Design the first segment of a prosthetic hand's index finger, between knuckle and middle joint. Datum: the knuckle axis; x toward the pad side, y along the finger, z across.

- Knuckle: a palm lug 12.4 mm wide on a 3 mm pin with a 4 × 0.6 mm head. Range 0 to 88°.
- Middle joint: 3 mm pin at y 42; the fingertip's tongue is 12.4 mm wide. The tip must stop when straight and fold to about 88°.
- Drive rod: 3 mm thick, on a 3 mm pin at x 6.6, y 6.1, from z −5.8 to 6.2, with a 6 mm clip beside the rod. It pulls up to 550 N, when the servo stalls with the finger held straight.
- A link 2.8 mm thick crosses inside, from a palm pin at x −3.2, y 7.3 to a tip pin 5.3 mm padward and 8.2 mm beyond the middle joint.
- A sensor wire passes at z −4 to −6.

The next finger is 23 mm away, and this one must come off without touching it. Twenty a year, for daily wear.

Link, wire and lug all pass through this segment, so it is a hollow box, 15.2 mm deep and 18 mm wide. The walls are 1.7 mm front and back and 2.5 mm at the cheeks. PA12 powder printing makes the closed hollow and its slots in one piece.

The inside is 13 mm wide, 0.3 mm a side more than lug and tongue. A 3.4 mm slot at the back of the root and another on the palm side near the middle joint let the link cross. A thin rib keeps the wire away from it.

The rod's pull is the hard load. Two 5.4 mm bosses carry its pin, one on each side of the rod, and bear on 7.9 mm of it: 550 / (3 × 7.9) = 23 MPa. Webs tie them to the palm wall.

The lever pin's hole is closed on the outer side except for a 1.2 mm hole, through which a wire pushes the pin out. The knuckle pin slips in, its head sunk. The middle joint's hole grips its pin. The back wall's end stops the straight tip.

CAD program (CadQuery, mm):

```python
"""Index finger base."""

import cadquery as cq

GAP = 0.3  # a side, between printed faces that move
LEAD_IN = 0.3
PIN = 3
SEAT = -0.01
RUNNING = 0.05
FINGER_HALF, FORK_HALF, SHANK_HALF, ROOT_R, HOLLOW_HALF = 9, 6.5, 7.6, 9, 5.9
WIRE_LANE = -3.9
LINK_T = 2.8
SLOT_HALF = LINK_T / 2 + GAP
LEVER = (6.6, 6.1)
KNUCKLE_SPUR = ((-6.4, 3), 3.4)  # centre, radius
ROOT_GUSSET = ((0, 6), (9.5, 7.6), (7.4, 13.5), (4, 18), (0, 18))
PIN_CLIP = (2.3, 6, 0.6)
KNUCKLE_HEAD = (4, 0.6)
LEVER_BOSS = 5.4
POKE_D = 1.2
LEVER_WEB = ((HOLLOW_HALF, 8.3), (LEVER[1], 10.4))  # ties each boss to the palm wall, against the pull of the rod
CLIP_ROOM = SLOT_HALF + PIN_CLIP[2] + 0.1


def block(x, y, z):
    """A box between limits; a single number stands for that much to each side."""
    limits = [v if isinstance(v, tuple) else (-v, v) for v in (x, y, z)]
    centre = tuple((a + b) / 2 for a, b in limits)
    return cq.Workplane("XY").box*(1,) if False else cq.Workplane("XY").box(*(b - a for a, b in limits)).translate(centre)


def rod(d, span, at=(0, 0)):
    """A cylinder along Z, between two heights."""
    return cq.Workplane("XY", origin=(*at, span[0])).circle(d / 2).extrude(span[1] - span[0])


def bore(d, span, at=(0, 0)):
    """A pin's hole, with a lead-in at the first end of its span."""
    lead_in = cq.Solid.makeCone(d / 2 + LEAD_IN, d / 2 - 0.1, LEAD_IN + 0.1, cq.Vector(*at, span[0]))
    return rod(d, span, at).union(cq.Workplane(obj=lead_in))


length = 42
THROUGH = (-FINGER_HALF, FINGER_HALF)

root_outline = (
    cq.Sketch()
    .circle(ROOT_R)
    .push([LEVER]).circle(3.5).reset()
    .push([KNUCKLE_SPUR[0]]).circle(KNUCKLE_SPUR[1]).reset()
    .polygon([*ROOT_GUSSET, ROOT_GUSSET[0]])
    .clean()
)
root = (
    cq.Workplane("XY", origin=(0, 0, -FINGER_HALF))
    .placeSketch(root_outline)
    .extrude(2 * FINGER_HALF)
    .faces("|Z").edges().chamfer(0.6)
)

shank_end = block(10, (length, length + 20), FINGER_HALF).cut(
    rod(2 * (SHANK_HALF - 0.05), THROUGH, (0, length))
)
hollow = block(HOLLOW_HALF, (0, length), FORK_HALF).edges("|Y").fillet(1.5)

base = (
    block(SHANK_HALF, (0, length + SHANK_HALF), FINGER_HALF)
    .edges("|Y").fillet(4.2)
    .cut(shank_end)
    .union(root)
    .cut(hollow)
    .cut(block(12, (-12, 10.2), FORK_HALF))
    .cut(block((-HOLLOW_HALF, 12), (length - 9.6, length), FORK_HALF))
    .cut(block(12, (length, length + 12), FORK_HALF))  # the back wall's end stops the tip at straight
    .union(block(HOLLOW_HALF, (13, length - 11), (WIRE_LANE, WIRE_LANE + 1.1)))  # parts the sensor's lead from the link
    .cut(block((0, 12), (length - 21, length), SLOT_HALF))
    .cut(block((-12, 0), (0, 14.5), SLOT_HALF))
)
for span in ((-FORK_HALF, -SLOT_HALF), (CLIP_ROOM, FORK_HALF)):
    base = base.union(rod(LEVER_BOSS, span, LEVER)).union(block(*LEVER_WEB, span))

result = (
    base
    .cut(bore(PIN + SEAT, THROUGH, (0, length)))
    .cut(rod(KNUCKLE_HEAD[0] + GAP, (FINGER_HALF - KNUCKLE_HEAD[1], FINGER_HALF)))  # a pin's head or knurl goes in last
    .cut(rod(PIN + RUNNING, THROUGH))
    .cut(bore(PIN + RUNNING, (-FINGER_HALF, FORK_HALF), LEVER))
    .cut(rod(POKE_D, (0, FINGER_HALF), LEVER))
)
```
